The carrier swings a live cartridge fuse out of its contacts and serves as the handle. Datum: pivot axis; z up along the fuse, y forward, x from the middle.

- Fuse: 22.2 x 58, axis at y -16.5, from z -20.5 to 37.5; loaded from the top.
- Contact jaws surround the fuse above z 24 and below z -6.5.
- Housing: 7.3 mm bearing holes in walls from x 13.5 to 17.5 each side. Poles repeat every 35 mm.
- Swing 57 degrees. At each end a housing ridge, 34.85 from the pivot, must hold the carrier.
- Circuit board 20 wide, 1 thick, z 15.6 to 39.4, back at y -1.6; its lamp faces forward at z 27.8.
- A 3 mm pin links neighbouring handles at y 14.6, z 36.9.

Misuse: 75 N, 58 mm from the pivot, against a stop 11.3 mm from it. Open and empty, it must keep fingers off the upper jaws. 100,000 yearly.

One moulding can be handle, fuse tube, pivots and detent. PBT-GF30 V0 is stiff, insulating and takes up little water, so the pivots stay free. The bore and lens window need slides.

The tube closes fully round the fuse only from about z 4 to 16, between the jaws. Its back wall alone continues to z 29.5 and bars fingers when open. The bore starts at 22.7 mm and widens with draft. A floor carries the fuse, with two posts behind the lower cap.

The detent is a leaf 1.1 mm thick and 20.3 mm long. Its nub reaches 35.85 mm from the pivot, 1 mm past the ridge's crest. The leaf bends along y, 29 degrees off that radius, so it bends 1.15 mm over the ridge, at 0.46% strain.

The pivots are hollow, 7 mm outside. At the stop the ledge pushes with 75 x 58 / 11.3 = 385 N, leaving 155 N on each pivot and about 18 MPa where it leaves the sunk side face.

The handle is 34.6 mm wide, leaving 0.4 mm between poles, and hollow for the board.

The part in CadQuery (millimetres):

```python
"""Carrier."""

from math import cos, degrees, radians, sin, tan
import cadquery as cq

POLE = 35
WALL = 1.6
DRAFT = 0.5
PLAY = 0.1
SIDE = POLE / 2
RAIL_LOW = 52.5
RAIL_HIGH = 88
RAIL_MID = (RAIL_LOW + RAIL_HIGH) / 2
NOSE = 45
NOSE_LOW = RAIL_MID - NOSE / 2
SEAL_HOLE = (56.4, 57.9)
LEAD_IN = 0.4
PIVOT, PIVOT_D, PIVOT_BORE, TILT, SWING = (38, 44.2), 7, 3.7, 12, 57
FUSE_Y = -16.5
FUSE_FOOT = -20.5
BODY_X, BODY_BACK, BODY_TOP, RIM, RIM_DEEP = 13.2, -7.3, 41, 1.6, 1.5
RING_Z, RING_R, BORE_R, SPINE_X, SPINE_FRONT, SPINE_BACK = (-3.5, 16), 13.3, 11.35, 10.4, -3.3, -10
SHROUD_Y, SHROUD_TOP = -24.8, 29.5  # the tube's back passes between the upper jaws, and bars the mouth when the carrier is open
POST_Y, POST_H = (-25.5, -23.3), (3.5, 6)  # two posts on the floor keep the lower cap on its contact wire
HANDLE = [(6.9, 39.4), (10.2, 48.7), (20.7, 54.4, 1), (19.6, 38.6), (18.2, 38.8), (17.7, 32.3), (18.9, 32.5), (17.7, 20.3)]
HANDLE_ARC, HANDLE_X, HANDLE_CHEEK, WING_FOOT = (13.9, 30.8), SIDE - 0.2, 2, 23.5
HEEL = [(17.6, 20.3), (16.7, 15.1), (13.4, 6.6, 3), (10.8, 6.4), (8.9, 14, 5)]
TIE = (14.6, 36.9)
TIE_HOLE = 3.1
CATCH = (1.5, 36.3)
CATCH_W = 2.4
CHAMBER_X, CHAMBER_BACK, SLOT_W, SLOT_FOOT, CAP_T = 9, -3.4, 2.5, -18, 1.5
CHAMBER_STEPS = [(12.2, 15.5), (13.8, 19.9), (16.2, 31.5)]  # front and floor of each step
LENS_Z, LENS_SEAT, LENS, WINDOW = 27.8, 17.8, (12.8, 5.2), (9, 3.2)
LEAF_Y = -30
LEAF_T = 1.1
LEAF_ROOT = 3.7
NUB = (-30.3, -16.6)
NUB_R = 1.3
NUB_X = 9.4  # the nub passes between the tips of the rear pole connectors
BOARD_W = 20
BOARD_T = 1
BOARD_Y = -1.6
BOARD_FOOT = 15.6
WIRE_FLOOR, WIRE_KNEE, WIRE_RAMP = -5.1, 4.5, -2.6  # the lower wire's knee bears on its groove's floor
FAR = 150


def side_view(x):
    return cq.Plane.named("YZ", (x, 0, 0))


def rear_view(y):
    """Sketches in x and z; they extrude toward -y."""
    return cq.Plane.named("XZ", (0, y, 0))


def top_view(z):
    return cq.Plane.named("XY", (0, 0, z))


def patch(u0, u1, v0, v1):
    return [(u0, v0), (u1, v0), (u1, v1), (u0, v1)]


def place(plane, point, height):
    return plane.toWorldCoords(cq.Vector(point) + cq.Vector(0, 0, height))


def flat(points):
    return cq.Face.makeFromWires(cq.Wire.makePolygon(points, close=True))


def frustum(plane, low, high, amount):
    """Joins an outline on the plane to one at the given height, with flat walls."""
    low = [place(plane, p, 0) for p in low]
    high = [place(plane, p, amount) for p in high]
    walls = [flat([low[i - 1], low[i], high[i], high[i - 1]]) for i in range(len(low))]
    return cq.Solid.makeSolid(cq.Shell.makeShell([flat(low), flat(high), *walls]))


def sector(plane, centre, near, far, amount, turn):
    """A slice of a cone, from the near point on the plane and the far point at the given height."""
    foot, head = place(plane, centre, 0), place(plane, centre, amount)
    section = flat([foot, place(plane, near, 0), place(plane, far, amount), head])
    return cq.Solid.revolve(section, abs(turn), foot, foot + plane.zDir * turn)


def cone(plane, centre, radius, amount, angle=DRAFT):
    """Extrudes a circle, with a wall that leans in by the mould's draft."""
    end = radius - abs(amount) * tan(radians(angle))
    return cq.Solid.makeCone(radius, end, abs(amount), place(plane, centre, 0), plane.zDir * amount)


def drafted(plane, points, amount, angle=DRAFT, inset=0):
    """Extrudes a polygon, with walls that lean in by the mould's draft; a point's third number rounds its corner.

    The inset first moves the walls inward, or outward if negative, with arcs around the corners.
    """
    lean = inset + abs(amount) * tan(radians(angle))
    corners = [(cq.Vector(*p[:2]), p[2] if len(p) == 3 else 0) for p in points]
    if sum(a.cross(b).z for (a, _), (b, _) in zip(corners, corners[1:] + corners[:1])) < 0:
        corners.reverse()
    low, high, rounds = [], [], []
    for i, (corner, r) in enumerate(corners):
        before = (corner - corners[i - 1][0]).normalized()
        after = (corners[(i + 1) % len(corners)][0] - corner).normalized()
        n0, n1 = cq.Vector(-before.y, before.x), cq.Vector(-after.y, after.x)
        mitre = (n0 + n1) * (1 / (1 + n0.dot(n1)))
        side = 1 if before.cross(after).z > 0 else -1  # -1 for a hollow corner
        radii = (r - side * inset, r - side * lean)
        if radii[0] > 1e-6:
            centre = corner + mitre * (side * r)
            for ring, radius in zip((low, high), radii):
                ring += [centre - n0 * (side * radius), centre, centre - n1 * (side * radius)]
            rounds.append((centre, low[-3], high[-3], side * degrees(before.getAngle(after))))
        else:
            low.append(corner + mitre * inset)
            high.append(corner + mitre * lean)
    prism = cq.Workplane(obj=frustum(plane, low, high, amount))
    for centre, near, far, turn in rounds:
        piece = sector(plane, centre, near, far, amount, turn)
        prism = prism.union(piece) if turn > 0 else prism.cut(piece)
    return prism


def carrier_hollow():
    """All that opens along the fuse: bore, indicator chamber, wire slots and finger scoop."""
    top = 70

    def opening(points, floor):
        return drafted(top_view(floor), points, top - floor, -DRAFT)

    # the lower wire's groove
    hollow = opening(patch(SLOT_W - CHAMBER_X, -CHAMBER_X, BODY_BACK - 4, WIRE_RAMP), SLOT_FOOT)
    hollow = hollow.cut(
        cq.Workplane("YZ")
        .polyline([(WIRE_FLOOR - 0.3, SLOT_FOOT - 1), (WIRE_FLOOR, WIRE_KNEE), (WIRE_RAMP, BOARD_FOOT), (0, BOARD_FOOT), (0, SLOT_FOOT - 1)])
        .close()
        .extrude(-SIDE)
    )
    hollow = hollow.union(cone(top_view(FUSE_FOOT), (0, FUSE_Y), BORE_R, top - FUSE_FOOT, -DRAFT))
    for front, floor in CHAMBER_STEPS:
        grown = (floor - CHAMBER_STEPS[0][1]) * tan(radians(DRAFT))
        hollow = hollow.union(opening(patch(-CHAMBER_X - grown, CHAMBER_X + grown, CHAMBER_BACK - grown, front), floor))
        if floor == CHAMBER_STEPS[0][1]:
            edge, flank = BOARD_W / 2 + PLAY, 1.5  # V grooves for the board's edges
            groove = [(edge - flank, BOARD_Y - flank), (edge, BOARD_Y), (edge, BOARD_Y + BOARD_T), (edge - flank, BOARD_Y + BOARD_T + flank)]
            hollow = hollow.union(opening(groove + [(-x, y) for x, y in groove[::-1]], floor))
            hollow = hollow.union(opening(patch(CHAMBER_X - SLOT_W, CHAMBER_X, BODY_BACK - 4, 0), floor))
            hollow = hollow.union(opening(patch(SLOT_W - CHAMBER_X, -CHAMBER_X, BODY_BACK - 4, 0), floor))
    cap_seat = (BODY_TOP - CAP_T, 1 - CHAMBER_X, CHAMBER_X - 1, 10, 17)
    scoop = (BODY_TOP, HANDLE_CHEEK - HANDLE_X, HANDLE_X - HANDLE_CHEEK, BODY_BACK - 2, 18)
    for floor, *sides in (cap_seat, scoop):
        hollow = hollow.union(opening(patch(*sides), floor))
    return hollow


def lens_window():
    w, h = WINDOW
    seat = cq.Workplane(rear_view(LENS_SEAT)).center(0, LENS_Z).slot2D(LENS[0] + 0.3, LENS[1] + 0.3).extrude(-FAR)
    window = patch(-w / 2, w / 2, LENS_Z - h / 2, LENS_Z + h / 2)
    return seat.union(drafted(rear_view(LENS_SEAT), window, LENS_SEAT - CHAMBER_STEPS[1][0] + 0.5))


lean = radians(90 - TILT - SWING)
neck = [((z * sin(lean) - (NOSE_LOW + WALL + 0.04 - PIVOT[1])) / cos(lean), z) for z in (13.3, 4.7)]  # lies on the ledge when open
seal_u, seal_v, tilt = SEAL_HOLE[0] - PIVOT[0], SEAL_HOLE[1] - PIVOT[1], radians(TILT)
seal = (seal_u * cos(tilt) - seal_v * sin(tilt), seal_u * sin(tilt) + seal_v * cos(tilt))
body = [(BODY_BACK, RING_Z[0] + 0.3), (BODY_BACK, BODY_TOP + 1), (12, BODY_TOP + 1), (18.3, 31), *HEEL[:3], (5.6, 6), (5.6, RING_Z[0] + 0.3)]
gap = [(14.6, -8.8), HEEL[-1], *neck, (-0.2, 3.2), (-0.2, -8.8)]  # between heel and neck; its first edge runs on from the heel's


def body_slab(plane, amount, inset=0):
    """The body's side view, extruded."""
    slab = drafted(plane, body, amount, inset=inset)
    slab = slab.cut(drafted(plane, gap, amount, -DRAFT, -inset))
    # the seal wire's notch
    slope = radians(-20)
    across = cq.Plane(place(plane, seal, 0), (0, cos(slope), sin(slope)), (1, 0, 0))
    near = 2.4 / 2 + inset
    far = near + abs(amount) * tan(radians(DRAFT))
    notch = cq.Workplane(obj=frustum(across, patch(0, 6, -near, near), patch(0, 6, -far, far), amount))
    notch = notch.union(sector(across, (0, 0), (0, near), (0, far), amount, 180))
    return slab.cut(notch)


def beyond(end, start):
    """A point a little past the end of an edge."""
    return tuple(a + (a - b) / 10 for a, b in zip(end, start))


middle = side_view(0)

# one half, from the middle to +x: the tube that draws the fuse
tube_height = SHROUD_TOP - RING_Z[0]
carrier = (
    cq.Workplane("XY", origin=(0, FUSE_Y, RING_Z[0]))
    .circle(RING_R)
    .extrude(tube_height)
    .union(
        cq.Workplane("XY", origin=(0, 0, RING_Z[0]))
        .polyline([(-BODY_X + 1.7, BODY_BACK + 0.5), (-RING_R + 0.4, FUSE_Y), (RING_R - 0.4, FUSE_Y), (BODY_X - 1.7, BODY_BACK + 0.5)])
        .close()
        .extrude(tube_height)
    )
    .intersect(cq.Workplane("XY").box(SIDE, FAR, FAR, centered=(False, False, True)).translate((0, BODY_BACK + 0.5 - FAR, 0)))
)

# its windows for the jaws
behind = FUSE_Y - RING_R - 1
upper = [(BODY_BACK + 1, RING_Z[1]), (SHROUD_Y, RING_Z[1], 1), (SHROUD_Y, SHROUD_TOP - 2), (behind, SHROUD_TOP), (behind, FAR), (BODY_BACK + 1, FAR)]
lower = [(0, RING_Z[0]), (SHROUD_Y, RING_Z[0]), (SHROUD_Y, LEAF_ROOT + 0.3), (behind, LEAF_ROOT + 0.3), (behind, -FAR), (0, -FAR)]
for window in (upper, lower):
    carrier = carrier.cut(drafted(middle, window, SIDE, -DRAFT))

# body, with sunk sides
sunk = body_slab(side_view(BODY_X), -RIM_DEEP, RIM)
sunk = sunk.cut(drafted(side_view(BODY_X), patch(-FAR, FAR, BODY_TOP - RIM, FAR), -RIM_DEEP, -DRAFT))
carrier = carrier.union(body_slab(middle, BODY_X)).cut(sunk)

# handle
arc = cq.Edge.makeThreePointArc(cq.Vector(*HANDLE[0]), cq.Vector(*HANDLE_ARC), cq.Vector(*HANDLE[-1]))
handle = drafted(middle, [beyond(HANDLE[0], HANDLE[1]), *HANDLE[1:-1], beyond(HANDLE[-1], HANDLE[-2])], HANDLE_X)
handle = handle.cut(cone(middle, arc.arcCenter(), arc.radius(), HANDLE_X, -DRAFT))
carrier = carrier.union(handle)

# the wings end blunt
carrier = carrier.cut(drafted(side_view(BODY_X), patch(HANDLE_ARC[0], FAR, HEEL[1][1], WING_FOOT), SIDE, -DRAFT))

# spine, floor and posts
spine = [(SPINE_BACK, 0), (SPINE_FRONT, 0), (SPINE_FRONT, FUSE_FOOT - 1.8, 3.2), (POST_Y[0], FUSE_FOOT - 1.8, 0.5),
         *[(y, FUSE_FOOT + high) for y, high in zip(POST_Y, POST_H)], (POST_Y[1], FUSE_FOOT + 0.3), (SPINE_BACK, FUSE_FOOT + 0.3)]
carrier = carrier.union(drafted(middle, spine, SPINE_X))

# the detent leaf, which also shuts the back of the lower window
leaf = [(LEAF_Y, NUB[1]), (LEAF_Y + LEAF_T, NUB[1]), (LEAF_Y + LEAF_T, LEAF_ROOT, 0.7), (SHROUD_Y + 0.5, LEAF_ROOT), (SHROUD_Y + 0.5, LEAF_ROOT + 2.3), (LEAF_Y, LEAF_ROOT + 2.3)]
carrier = carrier.union(drafted(middle, leaf, SPINE_X))
carrier = carrier.union(cone(middle, NUB, NUB_R, NUB_X))

# pivot
taper = HANDLE_X * tan(radians(DRAFT))
carrier = carrier.union(cone(middle, (0, 0), PIVOT_D / 2 + taper, HANDLE_X))
carrier = carrier.cut(cone(middle, (0, 0), PIVOT_BORE / 2 - taper, HANDLE_X, -DRAFT))

# both halves
carrier = carrier.mirror("YZ", union=True)

carrier = carrier.cut(cq.Workplane("YZ").center(*TIE).circle(TIE_HOLE / 2).extrude(SIDE, both=True))
carrier = carrier.cut(cq.Workplane("YZ").center(*CATCH).rect(CATCH_W, CATCH_W).extrude(SIDE, both=True))


def is_rim(edge):
    """The outer rims of the pivot and of the tie's hole."""
    return (
        edge.geomType() == "CIRCLE"
        and abs(abs(edge.Center().x) - HANDLE_X) < 0.01
        and any(abs(edge.radius() - d / 2) < 0.01 for d in (PIVOT_D, TIE_HOLE))
    )


carrier = carrier.edges().filter(is_rim).chamfer(LEAD_IN)
carrier = carrier.cut(carrier_hollow())
carrier = carrier.cut(lens_window())

result = carrier
```
